An angle grinder's disc needs a seat that centres it, drives it and can be held while the disc is changed. Datum: the spindle's shoulder, 20 mm across, measured toward the disc.

Beyond the shoulder the spindle is 10 mm across, plain for the first 4 mm and then threaded M10. Two flats, 11.9 mm apart, run back 2.5 mm from the shoulder for the drive. The disc has a 16 mm bore, is 1 to 6 mm thick, and must sit at 9 mm. The clamping nut is 29 mm across, with a 13 mm hub that reaches down to 5 mm when the thinnest disc is fitted. Around the hub, its face is recessed 1.5 mm deep out to 22 mm diameter. The disc must be gripped only outside 22 mm diameter, equally on both faces.

The user holds your part with an ordinary 17 mm spanner. Screw heads on a 43 mm circle stand up to 2.4 mm behind the shoulder, and the spanner must pass over them. Torque reaches about 1.5 N·m at stall. Sparks, grit, damp. 20,000 a year.

This is a round part with a few flats, so I turn it from 11SMnPb30 bar, mill the flats, tumble it and blacken it.

The rim is 29 mm across, to match the nut, and 3.5 mm thick. A relief 0.5 mm deep inside 22 mm leaves a gripping ring 3.5 mm wide. The 15.9 mm spigot centres the disc and stands 2 mm high.

At the back, a slot 12.1 mm wide and 2 mm deep fits over the spindle's flats, so the drive does not depend on friction alone. The 22 mm hub has spanner flats 16.8 mm apart, parallel to the slot, which leaves drive legs 2.35 mm thick. The flats are 7.5 mm long and begin 2 mm behind the shoulder, so a spanner just clears the screw heads.

The bore is 10.1 mm on the spindle's plain length and opens to 13.3 mm from 4.5 mm up. That takes the nut's hub with 0.5 mm to spare on a 1 mm disc.

The model, in CadQuery:

```python
"""Inner flange."""

import cadquery as cq

SPINDLE_THREAD = 10
COLLAR = 43
DRIVE_AF = 12
DRIVE_DEPTH = 2
DISC_BORE = 16
DISC_HUB = 52
NUT_D = 29
NUT_HUB_D = 13
RELIEF_D = 22
FLANGE_RELIEF = 0.5
SPIGOT_L, NUT_HUB_L, THINNEST_DISC = 2, 5, 1  # the nut's relief takes the spigot, so discs 1 to 6 thick are clamped
FLANGE_RIM, FLANGE_HUB_D, SPANNER_AF = 3.5, 22, 17  # flats for an ordinary spanner, clear of the guard's screws

FLANGE_T, FLANGE_AF = DISC_HUB - COLLAR, SPANNER_AF - 0.2
FLANGE_BORE_DEPTH = SPIGOT_L - THINNEST_DISC + NUT_HUB_L + 0.5

flange = (
    cq.Workplane("XY", origin=(0, 0, -DRIVE_DEPTH))
    .circle(FLANGE_HUB_D / 2)
    .extrude(DRIVE_DEPTH + FLANGE_T - FLANGE_RIM)
    .faces(">Z")
    .workplane()
    .circle(NUT_D / 2)
    .extrude(FLANGE_RIM)
    .faces(">Z")
    .workplane()
    .circle(DISC_BORE / 2 - 0.05)
    .extrude(SPIGOT_L)
    .faces(">Z")
    .workplane()
    .cboreHole(SPINDLE_THREAD + 0.1, NUT_HUB_D + 0.3, FLANGE_BORE_DEPTH)
)

relief = (
    cq.Workplane("XY", origin=(0, 0, FLANGE_T - FLANGE_RELIEF))
    .circle(RELIEF_D / 2)
    .circle(DISC_BORE / 2)
    .extrude(FLANGE_RELIEF)
)
# takes the spindle's flats
drive = cq.Workplane("XY").rect(DRIVE_AF + 0.1, NUT_D).extrude(-DRIVE_DEPTH)
# spanner flats
flats = (
    cq.Workplane("XY", origin=(0, 0, FLANGE_T - FLANGE_RIM))
    .pushPoints([(-(FLANGE_AF + 4) / 2, 0), ((FLANGE_AF + 4) / 2, 0)])
    .rect(4, NUT_D)
    .extrude(-FLANGE_T)
)

result = flange.cut(relief).cut(drive).cut(flats)
```
